Ten trays a year hold the power bank on top of a small rover. The bank is 125 x 64 x 15 mm with long edges rounded to 6, and has to lift off by hand. Sizes run from the middle of the nose, on the tray's underside.

The bank's centre is 74.5 back. Its two sockets face the tail, 15 to each side of the centreline, and leads 4.4 thick drop from their plugs 141.5 back. Three posts with M3 threads, 8 across flats, end 7 below the datum: 6 back and 29.25 to each side, and 144 back on the centreline. A computer's sockets come up to 3.5 below the datum, from 25 to 42 back, between 26 right and 6 left. A hand presses down on the bank's middle with 50 N.

The bank must stay put on the move yet come off without tools, so two hook-and-loop pads hold it, 70 apart. They lie in pockets and stand only 0.4 proud. A recess 2 deep surrounds the bank, with about 2 to spare at each end and 4 at each side; the pads fix its place.

The plate is 5 thick, 3 under the recess. Two ribs run underneath from the tail post to the nose posts. They are 2.6 high, which leaves 0.9 over the computer's sockets. Each pad passes on 25 N about 34.5 from the nearer line of posts, or 0.86 N m. At a pad's pocket the floor and ribs together have about 94 mm³, so the stress is 9 MPa, low for PETG. With a modulus of 2000 MPa, and 380 mm⁴ at the pockets and 520 elsewhere, the ribs alone would sink by 1 to 1.5 at the sockets' rear end, but the bank is far stiffer and stops them. Once the pads have sunk 0.4 further than the floor under the bank's ends, these rest on it, 6 to 7 from the posts, where it sinks by only 0.1. The sag so ends at 0.5 to 0.6, and at least 0.3 stays free over the sockets.

Bosses reach down past the post tops, and recesses 2.6 deep in their ends locate the tray. Notches at the tail let the leads drop. It prints upside down with the bosses upright and supports under the recess.

The model, in CadQuery:

```python
"""Battery tray."""

import math

import cadquery as cq

WALL = 3
M3_CLEAR = 3.4
LENGTH, WIDTH = 150, 70
POSTS = [(-6, -29.25), (-6, 29.25), (-144, 0)]
STANDOFF_L = 10
SEAT_D = 9.6  # the recesses in the tray's bosses that take the standoffs' ends
DECK_Z = 2 * STANDOFF_L
DECK_TOP = DECK_Z + WALL
TRAY_Z, TRAY_T, TRAY_R, TRAY_BOSS_D, TRAY_BOSS_H = 50, 5, 5, 11.4, 9.6
RECESS_L, RECESS_W, RECESS_DEPTH = 133, 68, 2
TRAY_RIB_W, TRAY_RIB_H = 8, 2.6  # from the tail post to each nose post
BANK_X = -74.5
BANK_PORT_Y = 15
PAD, PAD_PITCH, PAD_PROUD, LEAD_NOTCH = (25, 50, 1.6), 70, 0.4, (23, 5.5)
SIDES = (-1, 1)
POST_TOP = DECK_TOP + 2 * STANDOFF_L

floor = TRAY_T - RECESS_DEPTH
tray = (
    cq.Workplane("XY", origin=(-LENGTH / 2, 0, 0))
    .box(LENGTH, WIDTH, TRAY_T, centered=(True, True, False))
    .edges("|Z")
    .fillet(TRAY_R)
)
# notches for the bank's leads
tray = tray.cut(
    cq.Workplane("XY")
    .pushPoints([(-LENGTH, s * BANK_PORT_Y) for s in SIDES])
    .slot2D(*LEAD_NOTCH)
    .extrude(TRAY_T)
)
tray = tray.cut(
    cq.Workplane("XY", origin=(BANK_X, 0, TRAY_T))
    .rect(RECESS_L, RECESS_W)
    .extrude(-RECESS_DEPTH, taper=45)
)
tray = tray.cut(
    cq.Workplane("XY", origin=(BANK_X, 0, floor))
    .rarray(PAD_PITCH, 1, 2, 1)
    .rect(PAD[0] + 1, PAD[1] + 1)
    .extrude(-(PAD[2] - PAD_PROUD))
)

tail_x, tail_y = POSTS[2]
for x, y in POSTS[:2]:
    dx, dy = x - tail_x, y - tail_y
    tray = tray.union(
        cq.Workplane("XY")
        .center((x + tail_x) / 2, (y + tail_y) / 2)
        .slot2D(math.hypot(dx, dy) + TRAY_RIB_W, TRAY_RIB_W, math.degrees(math.atan2(dy, dx)))
        .extrude(-TRAY_RIB_H)
    )

posts = cq.Workplane("XY").pushPoints(POSTS)
tray = tray.union(posts.circle(TRAY_BOSS_D / 2).extrude(-TRAY_BOSS_H))
tray = tray.cut(
    cq.Workplane("XY")
    .pushPoints(POSTS)
    .circle(M3_CLEAR / 2)
    .extrude(TRAY_BOSS_H, both=True)
)
tray = tray.cut(
    cq.Workplane("XY", origin=(0, 0, POST_TOP - TRAY_Z))
    .pushPoints(POSTS)
    .circle(SEAT_D / 2)
    .extrude(-WALL)
)

result = tray
```
